- Job: keep rain off the batteries and electronics under a drone's top hatch, and keep its two toggle latches taut.
- Datum: on the centre line of the hatch opening, 4.5 mm ahead of its middle, in the plane of its rim; y runs aft, x across.
- It is glued to a flat ledge inside the body's skin, 15 mm wide along the sides and 20 mm at the ends. The opening runs from y -261 to 270 mm.
- The skin's inner half width there is about 110 mm at the front, 143 mm near the middle and 132 mm at the rear.
- With the latches shut, the hatch's flat frame stops 2.8 mm above the ledge.
- Four 4 mm locating pins stand in the ledge at x ±70, y -247 and 257.
- The hatch is opened before and after every flight.
- 40 a year.

A gap of 2.8 mm between two flat faces asks for a flat, soft ring. I cut it from 4 mm soft closed-cell foam, so the latches squeeze it by 1.2 mm, or 30%. That keeps them taut and takes up small errors in ledge and frame.

The ring is 5 mm wide and follows the inside of the skin. This puts it at the outer edge of the ledge, where water from the side seams arrives first. The seams at the hatch's two ends arch up above the ring, which does not close them; what enters there falls clear of batteries and boards. It also passes outside the four pins, with 3 mm or more to spare, so it needs no holes and has no leak path round a pin.

Laser cutting suits the outline, which changes width all along its length, and needs no die for 40 pieces a year. The ring is one closed piece without a joint.

CAD program (FreeCAD, mm):

```python
"""Hatch seal. Keeps the latches taut, and rain off packs and boards. What enters at the end seams falls clear of them and drains through the belly.

z = 0 is the ledge's upper face, 2.3 mm below the plane of the rim.
"""

import math
import FreeCAD as App
import Part
from FreeCAD import Vector

BOND = 0.12  # glue line between a skin and what it covers
DRAFT = 1.5
POD = [(-904, 4, 319, 323, 327, 0.5, 0.5, 0.35),
       (-890, 27, 308, 323, 351, 0.48, 0.48, 0.35),
       (-865, 57, 293, 324, 388, 0.5, 0.5, 0.3),
       (-820, 92, 272, 326, 430, 0.54, 0.52, 0.22),
       (-750, 121, 256, 329, 471, 0.6, 0.55, 0.12),
       (-650, 140, 251, 333, 497, 0.66, 0.57, 0.02),
       (-520, 150, 256, 338, 499, 0.74, 0.6, 0),
       (-370, 151, 265, 350, 474, 0.82, 0.62, 0),
       (-220, 151, 268, 368, 458, 0.88, 0.6, 0),
       (0, 150, 268, 396, 454, 0.91, 0.6, 0),
       (180, 148, 268, 402, 447, 0.91, 0.55, 0),
       (300, 127, 268, 390, 440, 0.85, 0.53, 0),
       (390, 88, 270, 358, 430, 0.7, 0.55, 0),
       (400, 82, 271, 356, 428, 0.68, 0.55, 0)]
POD_WALL = 1.05
HATCH_AT, HATCH_SLOPE = (0, -500, 389), 5
HATCH = App.Placement(Vector(*HATCH_AT), App.Rotation(Vector(1, 0, 0), HATCH_SLOPE))  # the plane of the rim; the sizes below lie in it
HATCH_FRONT = -261
HATCH_REAR = 270
SILL_TOP = -2.3
SEAL_WIDTH, SEAL, SEAL_SHUT = 5, 4, 2.8  # soft foam, as cut and with the hatch latched


def tan(degrees):
    return math.tan(math.radians(degrees))


def steps(start, end, count):
    return [start + (end - start) * k / (count - 1) for k in range(count)]


def row_at(rows, s):
    """A row between the given ones, on curves that pass through them and never overshoot."""
    k = min(max(sum(r[0] <= s for r in rows) - 1, 0), len(rows) - 2)
    rate = lambda i: [(v - u) / (rows[i + 1][0] - rows[i][0]) for u, v in zip(rows[i], rows[i + 1])]
    slope = lambda i: [2 * p * q / (p + q) if p * q > 0 else 0 for p, q in zip(rate(max(i - 1, 0)), rate(min(i, len(rows) - 2)))]
    h = rows[k + 1][0] - rows[k][0]
    t = (s - rows[k][0]) / h
    return [(1 + 2 * t) * (1 - t) ** 2 * a + t * (1 - t) ** 2 * h * p + t * t * (3 - 2 * t) * b + t * t * (t - 1) * h * q
            for a, b, p, q in zip(rows[k], rows[k + 1], slope(k), slope(k + 1))]


def hull_row(rows, y, wall):
    """The row at y, a wall further in."""
    row, ahead = row_at(rows, y), row_at(rows, y + 0.01)
    for i, way in ((1, -1), (2, 1), (4, -1)):
        row[i] += way * wall * math.hypot(1, (ahead[i] - row[i]) / 0.01)
    return row


def quarter(row, upper, keel):
    """Poles (x, z) of a quarter of a hull's section, from its widest line to its crown or keel."""
    _, w, low, mid, high, k_low, k_high, chine = row
    z, k = (high, k_high) if upper else (low, k_low)
    h = z - mid
    return [(w, mid), (w - chine * k * min(abs(h), 1.2 * w), mid + k * h), (k * w, z - math.copysign(k * w * tan(keel), h)), (0, z)]


def on_quarter(poles, known, value):
    """The point of a quarter whose x (known = 0) or z (known = 1) has that value."""
    point = lambda t: [sum(p[i] * b for p, b in zip(poles, ((1 - t) ** 3, 3 * t * (1 - t) ** 2, 3 * t * t * (1 - t), t ** 3))) for i in (0, 1)]
    low, high, rising = 0, 1, poles[3][known] > poles[0][known]
    for _ in range(30):
        t = (low + high) / 2
        low, high = (t, high) if (point(t)[known] < value) == rising else (low, t)
    return point(t)


def pod_width(y, z, wall=0):
    row = hull_row(POD, y, wall)
    return on_quarter(quarter(row, z > row[3], DRAFT), 1, z)[0]


top = SILL_TOP + SEAL_SHUT
wall = POD_WALL
thick = SEAL
width = SEAL_WIDTH
end_width = SEAL_WIDTH


def side(inset, y0, y1):
    spots = [(y, HATCH.multVec(Vector(0, y, top))) for y in steps(y0, y1, 14)]
    return [Vector(pod_width(at.y, at.z, wall + BOND) - inset, y, 0) for y, at in spots]


def spline(points):
    curve = Part.BSplineCurve()
    curve.interpolate(points)
    return curve.toShape()


def plate(inset, end):
    left = side(inset, HATCH_FRONT + end, HATCH_REAR - end)
    right = [Vector(-p.x, p.y, 0) for p in left]
    outline = Part.Wire([spline(left),
                         Part.makeLine(left[-1], right[-1]),
                         spline(right),
                         Part.makeLine(right[0], left[0])])
    return Part.Face(outline).extrude(Vector(0, 0, thick))


ring = plate(0, 3).cut(plate(width, 3 + end_width))

result = ring
Part.show(result)
```
